This small slider keeps the ball nut of a glider's pump from turning. It is carried by a disc that moves along inside a cylinder, and it runs in a slot in the cylinder's wall.

Neighbours, measured from the cylinder's axis:
- Disc: 12 mm thick, with a notch 10 mm wide whose floor is at 43 mm and whose edges end at 46.5 mm. An M4 thread stands in the middle of the floor.
- Slot: 10.2 mm wide, through the wall from 47 to 56 mm, but only to 51 mm over the forward third of the travel, in hard-anodised aluminium. Its straight part leaves 14 mm for the slider's length at the ends of travel.
- An M4 × 20 screw is to be used, at least 7 mm of it in the disc.

Duty: 11 N m of torque, 84 mm of travel at 3.7 mm/s, dry, no grease. Make 50 a year.

Torque becomes a side force on the slot: 11 N m at 49 mm, the middle of the thin wall, is 224 N. The slider should spread that over a good face and run dry, so I mill it from acetal.

It is a block 12 mm long, 9.94 mm wide and 12 mm high. Standing on the notch's floor, it reaches 55 mm from the axis, so 8 mm of its height bears where the wall is thick, and 4 mm where it is thin. The upright corners are rounded 1 mm, which leaves 10 mm of flat length. At the thin wall the pressure is 224 ÷ (4 × 10) = 5.6 MPa, which acetal bears.

The width leaves 0.13 mm a side in the slot and 0.03 mm in the notch, so it slides freely but sits snugly in the disc. One 4.5 mm hole runs down the middle. The M4 × 20 screw then has 8 mm in the disc.

The part in FreeCAD (millimetres):

```python
"""Guide shoe. z = 0 is its foot on the notch's floor, 43 mm from the cylinder's axis; z points away from the axis, and x along the travel."""

import FreeCAD as App
import Part
from FreeCAD import Vector

CLEAR = {2.5: 2.9, 3: 3.4, 4: 4.5, 5: 5.5, 6: 6.6, 8: 9}  # ISO 273 clearance holes
GUIDE_T = 12
GUIDE_SLOT_W = 10
GUIDE_SHOE_H = 12

width = GUIDE_SLOT_W - 0.06
shoe = Part.makeBox(GUIDE_T, width, GUIDE_SHOE_H, Vector(-GUIDE_T / 2, -width / 2, 0))
upright = [e for e in shoe.Edges if abs(e.CenterOfMass.z - GUIDE_SHOE_H / 2) < 0.001]
shoe = shoe.makeFillet(1, upright)
shoe = shoe.cut(Part.makeCylinder(CLEAR[4] / 2, GUIDE_SHOE_H))

result = shoe
Part.show(result)
```
